- Holds a small speaker against its seat in a toy's head, so that it neither rattles nor leaks sound round its edge.
- Datum: the seat's plane, with heights measured away from it.
- Speaker: 23 mm across. Its rim, gasket included, ends at height 1.1; its basket is 19.6 mm across behind the rim, and its magnet ends at 4.5.
- Round it stands a tube with a 23.2 mm bore, up to height 2.
- Two screw bosses end at height 5.6, at (10.3, 10.7) and (−10.3, −10.7) from the speaker's middle.
- A circuit board lies over them, its near face at 6.8. The same two 2 mm screws must hold board and speaker.
- Pins stand 1 mm out of the board toward the speaker, and 0.7 mm leads must get out between.
- 200,000 a year.

Between boss and board there are 1.2 mm, so two lugs of that thickness fit there, and the board's own screws clamp them. No further fastener is needed.

From the lugs two short posts lead down to a ring that presses on the speaker's rim. The ring is 23 mm across and 3 mm high, and dips 1.1 mm into the tube, which centres it. Its bore of 20.4 mm clears the basket by 0.4 mm all round and leaves a 1.3 mm wide face on the rim. The gasket takes up the tolerance in height: the ring's face lies at height 0.9, so it squeezes the gasket by 0.2 mm. At height 1.1, just where the rim ends, it would touch without squeezing, and a rim slightly too thin would leave the speaker loose.

I keep the ring's top down at height 3.9. That leaves 1.9 mm between it and the tips of the board's pins, enough for the leads to cross anywhere but at the posts.

It is moulded in ABS. The parting steps down from lugs to ring, so a plain two-part mould does it. If the posts' sides stood straight over the 1.7 mm of that step, the mould's halves would rub there each time they shut. So each side leans by 4°, which makes the posts 0.24 mm wider at the ring than at the lugs.

CAD program (build123d, mm):

```python
"""Speaker retainer. Presses the speaker's rim on its seat, under the board's screws.

The seat's plane is x = -25, and heights run from it along +x; the speaker's middle is y = z = 0.
"""

import math
from build123d import *

DRAFT = 0.7
SHUT_DRAFT = 4  # where the mould's halves shut on each other
CLEAR_D = 2.2
SPEAKER_X = -25
SPEAKER_D = 23
SPEAKER_RIM_H = 0.6
GASKET_SQUEEZE = 0.2
BOARD_X = -18.2
RETAINER_T = 1.2
RETAINER_H = 3
ARM_W = 4.6
BOARD_SCREWS = [(10.3, 10.7), (-10.3, -10.7)]
FAR = 60  # past any piece
CUT = Mode.SUBTRACT


def tan(degrees):
    return math.tan(math.radians(degrees))


def rod(a, b, d):
    way = Vector(b) - Vector(a)
    return Solid.make_cylinder(d / 2, way.length, Plane(a, z_dir=way))


def post(tip, root, d, draft=DRAFT):
    """A drafted boss or core, d across at its tip."""
    way = Vector(root) - Vector(tip)
    return Solid.make_cone(d / 2, d / 2 + way.length * tan(draft), way.length, Plane(tip, z_dir=way))


def block(xs, ys, zs):
    xs, ys, zs = sorted(xs), sorted(ys), sorted(zs)
    return Solid.make_box(xs[1] - xs[0], ys[1] - ys[0], zs[1] - zs[0], Plane((xs[0], ys[0], zs[0])))


def retainer_arms():
    with BuildSketch(Plane.YZ) as arms:
        SlotCenterPoint((0, 0), BOARD_SCREWS[0], ARM_W)
    return arms.sketch.face()


def retainer_posts():
    """As wide as the lugs where they meet them; the sides lean out toward the ring."""
    top, half = BOARD_X - RETAINER_T, ARM_W / 2
    wide = half + (top + FAR) * tan(SHUT_DRAFT)
    section = Face(Wire.make_polygon([(-FAR, -wide, -FAR), (top, -half, -FAR), (top, half, -FAR), (-FAR, wide, -FAR)]))
    return Plane((0, 0, 0), x_dir=(1, 0, 0), z_dir=(0, *BOARD_SCREWS[0])).location * Solid.extrude(section, (0, 0, 2 * FAR))


foot = SPEAKER_X + SPEAKER_RIM_H + 0.5 - GASKET_SQUEEZE
with BuildPart() as retainer:
    add(post((foot, 0, 0), (BOARD_X, 0, 0), SPEAKER_D))
    add(block((foot + RETAINER_H, 0), (-FAR, FAR), (-FAR, FAR)) - retainer_posts(), mode=CUT)
    add(Solid.extrude(retainer_arms(), (-RETAINER_T, 0, 0)).moved(Pos(BOARD_X, 0, 0)))
    add(post((foot, 0, 0), (0, 0, 0), SPEAKER_D - 2.6), mode=CUT)
    add([rod((0, y, z), (-FAR, y, z), CLEAR_D) for y, z in BOARD_SCREWS], mode=CUT)

result = retainer.part
```
